Design the moving member of a screw clamp that pulls a copper wire of 0.5 to 4 mm² up against a fixed bar; 8,000,000 are made a year for dry indoor cabinets. The datum is the bar's underside on the screw axis, with z up and wires arriving from +x: the bar is 2.5 mm wide and 1 mm thick, with grooves 0.4 mm wide across its underside at x = ±0.45 and ±1.35, and an end turned up to z = 2.3 over which the member must slip, and an M2.5 x 0.45 screw stands on the bar's top, its thread reaching up to z = 7. The screw turns in this member, which may not turn itself, and presses with 750 N at 0.4 N m and 1,130 N at 0.6 N m. A plastic pocket 4.4 mm wide guides it between x = ±2.9, widening to x = 3.85 below the bar; its floor is at z = -4.5 inboard of x = 1 and at z = -6.85 from x = 1.9 outward, and its ceiling is at z = 6.55. The wire mouth at x = 3.85 is 2.7 mm wide and spans z = -3.25 to 0.1, and no wire may slip under the member when it is raised.

A closed box round bar and wire keeps the force out of the plastic. I fold it from one 0.75 mm strip of DC01, then case-harden and zinc plate it. Inside it is 2.7 mm wide, outside 4.2 mm, so the pocket stops it turning.

- **Opening:** the floor starts 3.3 mm below the bar, level with the mouth, and rises 3.16 mm until its bends meet the bar's edges. Serrations grip the wire.
- **Roof:** one layer holds 1.7 pitches of thread, so the ends overlap. The lower roof takes the load and springs the upper one, which locks the screw. Its coined end bears in the upper bend; a tongue only locates it.
- **Tab:** it stands on the pocket floor when open. Raised, it still reaches 0.4 mm below the mouth.

The floor is one worry: the sides are the same strip and bend with it, so the corners take only 750 x 3.45/8 x 3.45/(3.45 + 5.25) = 128 N mm. With a solid wire at 750 N, the middle has M = 750 x 3.45/4 - 128 = 519 N mm on 0.35 mm³, about 1,480 MPa. At 0.6 N m it is 2,230 MPa, at the limit of the hardened case or past it, so torque tests must settle it.

CAD program (FreeCAD, mm):

```python
"""Yoke. One strip folded into a box with a double roof."""

import FreeCAD as App
import Part
from FreeCAD import Vector
from math import cos, radians, sin, sqrt

BAR_T = 1
GROOVE_W, GROOVE_DEPTH, GROOVE_PITCH = 0.4, 0.1, 0.9  # coined across the bar's underside and the yoke's floor to grip the wire
GROOVES = [GROOVE_PITCH * (n - 1.5) for n in range(4)]
THREAD = 2.5
YOKE_T, YOKE_R, YOKE_W, YOKE_L = 0.75, 0.4, 4.2, 5.4
OPENING = 3.3  # from the open floor up to the bar
ROOF_GAP = 0.03
LOW_ROOF = BAR_T + 0.2  # undersides of the two roofs
TOP_ROOF = LOW_ROOF + YOKE_T + ROOF_GAP
FLOOR_IN, FLOOR_OUT, CHAMFER_Z, TAPER_Z = -1.8, 2.25, -2.4, -0.5  # the sides narrow to the floor
ROOF_END, COIN = 1.3, 0.2  # the low roof's end is coined to the top bend's inside, and bears there on both sides of the window
TONGUE_W = 2.1  # it locates the low roof in the tall side
LOCK_W, LOCK_Z, RELIEF_W, RELIEF_Z, WINDOW_TURN = 2.3, 1.05, 1.7, 0.3, 35  # windows at the top bends; they stop short of the thread
TAB_U, TAB_TOP, TAB_Z, TAB_W, TAB_NECK, TAB_R = 3.6, -4.75, -6.85, 3.2, 1.9, 0.3  # guard tab
SERRATIONS = [u + GROOVE_PITCH / 2 for u in GROOVES]  # the floor's ribs face the bar's grooves

X, Y, Z = Vector(1, 0, 0), Vector(0, 1, 0), Vector(0, 0, 1)


def shape(points, u_axis, normal, start, end):
    """A prism from start to end along normal. Its corners are (u, z) or, if square and rounded, (u, z, radius)."""
    corners = [u_axis * p[0] + Z * p[1] + normal * start for p in points]
    edges = []
    last = None
    arcs = []
    for i, p in enumerate(points):
        r = p[2] if len(p) > 2 else 0
        corner = corners[i]
        a = (corners[i - 1] - corner).normalize() * r
        b = (corners[(i + 1) % len(corners)] - corner).normalize() * r
        arcs.append((corner + a, corner + (a + b) * (1 - sqrt(0.5)), corner + b, r))
    last = arcs[-1][2]
    for first, middle, final, r in arcs:
        edges.append(Part.LineSegment(last, first).toShape())
        if r:
            edges.append(Part.Arc(first, middle, final).toShape())
        last = final
    return Part.Face(Part.Wire(edges)).extrude(normal * (end - start))


half, bend = YOKE_W / 2, YOKE_R + YOKE_T
inner = half - YOKE_T
floor = -OPENING - YOKE_T  # underside of the floor
yoke = shape([
    (0, LOW_ROOF + YOKE_T),
    (half, LOW_ROOF + YOKE_T, bend),
    (half, floor, bend),
    (-half, floor, bend),
    (-half, TOP_ROOF + YOKE_T, bend),
    (half, TOP_ROOF + YOKE_T),
    (half, TOP_ROOF),
    (-inner, TOP_ROOF, YOKE_R),
    (-inner, -OPENING, YOKE_R),
    (inner, -OPENING, YOKE_R),
    (inner, LOW_ROOF, YOKE_R),
    (0, LOW_ROOF),
], Y, X, -YOKE_L / 2, YOKE_L / 2)

# The floor is serrated, and the sides narrow to it
cuts = [
    Part.makeBox(GROOVE_W, YOKE_W - 2 * bend, 2 * GROOVE_DEPTH,
                 Vector(x - GROOVE_W / 2, bend - half, -OPENING - GROOVE_DEPTH))
    for x in SERRATIONS
]
for end, foot, z in ((-YOKE_L / 2, FLOOR_IN, CHAMFER_Z), (YOKE_L / 2, FLOOR_OUT, TAPER_Z)):
    cuts.append(shape([(end, z), (foot, YOKE_R - OPENING), (foot, floor - YOKE_T), (end, floor - YOKE_T)],
                      X, Y, -half, half))

# Windows in the top bends, the low roof's coined end, and its tongue
for side, width, sill, roof in ((-1, LOCK_W, LOCK_Z, TOP_ROOF), (1, RELIEF_W, RELIEF_Z, LOW_ROOF)):
    y, z, turn = side * (half - bend), roof - YOKE_R, radians(WINDOW_TURN)
    u, v = y + side * (bend + 0.1) * cos(turn), z + (bend + 0.1) * sin(turn)
    cuts.append(shape([(y, sill), (y, z), (u, v), (side * YOKE_W, v), (side * YOKE_W, sill)],
                      Y, X, -width / 2, width / 2))
for tool in cuts:
    yoke = yoke.cut(tool)

roof_end = shape([
    (0, LOW_ROOF),
    (-ROOF_END, LOW_ROOF),
    (-ROOF_END, LOW_ROOF + YOKE_T, YOKE_R - 0.05),
    (0, LOW_ROOF + YOKE_T),
], Y, X, -YOKE_L / 2, YOKE_L / 2)
tongue = Part.makeBox(TONGUE_W, half, YOKE_T - COIN, Vector(-TONGUE_W / 2, -half, LOW_ROOF))
yoke = yoke.fuse(roof_end).fuse(tongue).removeSplitter()

# Guard tab
neck = shape([
    (FLOOR_OUT, -OPENING),
    (TAB_U, -OPENING, bend),
    (TAB_U, TAB_Z),
    (TAB_U - YOKE_T, TAB_Z),
    (TAB_U - YOKE_T, floor, YOKE_R),
    (FLOOR_OUT, floor),
], X, Y, -TAB_NECK / 2, TAB_NECK / 2)
tab = shape([
    (-TAB_W / 2, TAB_Z, TAB_R),
    (TAB_W / 2, TAB_Z, TAB_R),
    (TAB_W / 2, TAB_TOP, TAB_R),
    (-TAB_W / 2, TAB_TOP, TAB_R),
], Y, X, TAB_U - YOKE_T, TAB_U)
yoke = yoke.fuse(neck.fuse(tab)).removeSplitter()

# M2.5 through both roofs: the low one carries the load and springs the top one up, which locks the screw
yoke = yoke.cut(Part.makeCylinder(THREAD / 2, TOP_ROOF + YOKE_T))

result = yoke.removeSplitter()
Part.show(result)
```
